A small plastic keyhole cover turns on this pin, which also carries the spring that pulls the cover onto a lever. Heights count from the lever's face.

- Cover: 4.2 mm high, moulded plastic. A finger under its tip must not draw the pin out of it.
- Lever: a floor 1.2 mm thick with a 4.2 mm hole; behind it a well for the spring.
- Spring: 5.6 mm outside, 4.6 mm inside, 7 mm free. It must be held at 4.3 mm, where it gives 4.5 N.
- The spring pushes on a washer 7 mm across, with a 3.2 mm bore, 0.5 mm thick, which the pin must hold for good.
- The pin turns half a turn and lifts 1.4 mm with the cover.
- It gets wet. 50,000 a year.

The spring's force depends on its length, so the pin sets that length itself: a shoulder 5.5 mm below the face, from 1.2 mm of floor plus 4.3 mm of spring. The washer seats on it, whatever the force of the riveting.

Below the shoulder a 3 mm tail passes the washer and is riveted to a head 4.5 mm across, too wide for the 3.2 mm bore. A screw there could work loose as the cover turns.

The 4 mm shank runs in the lever's hole with 0.2 mm of play and passes inside the spring. At the top, a head 7 mm across and 1 mm thick sits 1.5 mm above the lever's face, with cover material over and under it.

The pin is cold headed in stainless steel 304, which resists the wet and is soft enough to rivet, then blackened.

The model, in FreeCAD:

```python
"""Cover pin. From the lever's face. Its shoulder sets the spring's length."""

import FreeCAD as App
import Part
from FreeCAD import Vector

ROOT_R = 0.5
WELL_FLOOR = 1.2
PIVOT_D = 4
PIN_HEAD_D, PIN_HEAD_H, PIN_HEAD_Z, PIN_CHAMFER = 7, 1, 1.5, 0.3  # the head is moulded into the cover
RIVET_D, RIVET_TAIL, RIVET_HEAD_D, RIVET_HEAD_H = 3, 2.2, 4.5, 0.8  # the pin's tail, riveted over a washer
RETAINER_T = 0.5
SPRING_L = 4.3
PIN_L = WELL_FLOOR + SPRING_L
riveted = True

head = Part.makeCylinder(PIN_HEAD_D / 2, PIN_HEAD_H, Vector(0, 0, PIN_HEAD_Z))
top_edges = [e for e in head.Edges if e.CenterOfMass.z > PIN_HEAD_Z + PIN_HEAD_H - 0.001]
head = head.makeChamfer(PIN_CHAMFER, top_edges)

pivot = Part.makeCylinder(PIVOT_D / 2, PIN_HEAD_Z + PIN_L, Vector(0, 0, -PIN_L))

tail_l = RETAINER_T if riveted else RIVET_TAIL
tail_z = -PIN_L - tail_l
tail = Part.makeCylinder(RIVET_D / 2, tail_l, Vector(0, 0, tail_z))

pin = head.multiFuse([pivot, tail])
if riveted:
    rivet_z = tail_z - RIVET_HEAD_H
    rivet = Part.makeCylinder(RIVET_HEAD_D / 2, RIVET_HEAD_H, Vector(0, 0, rivet_z))
    bottom_edges = [e for e in rivet.Edges if e.CenterOfMass.z < rivet_z + 0.001]
    pin = pin.fuse(rivet.makeFillet(ROOT_R, bottom_edges))

result = pin.removeSplitter()
Part.show(result)
```
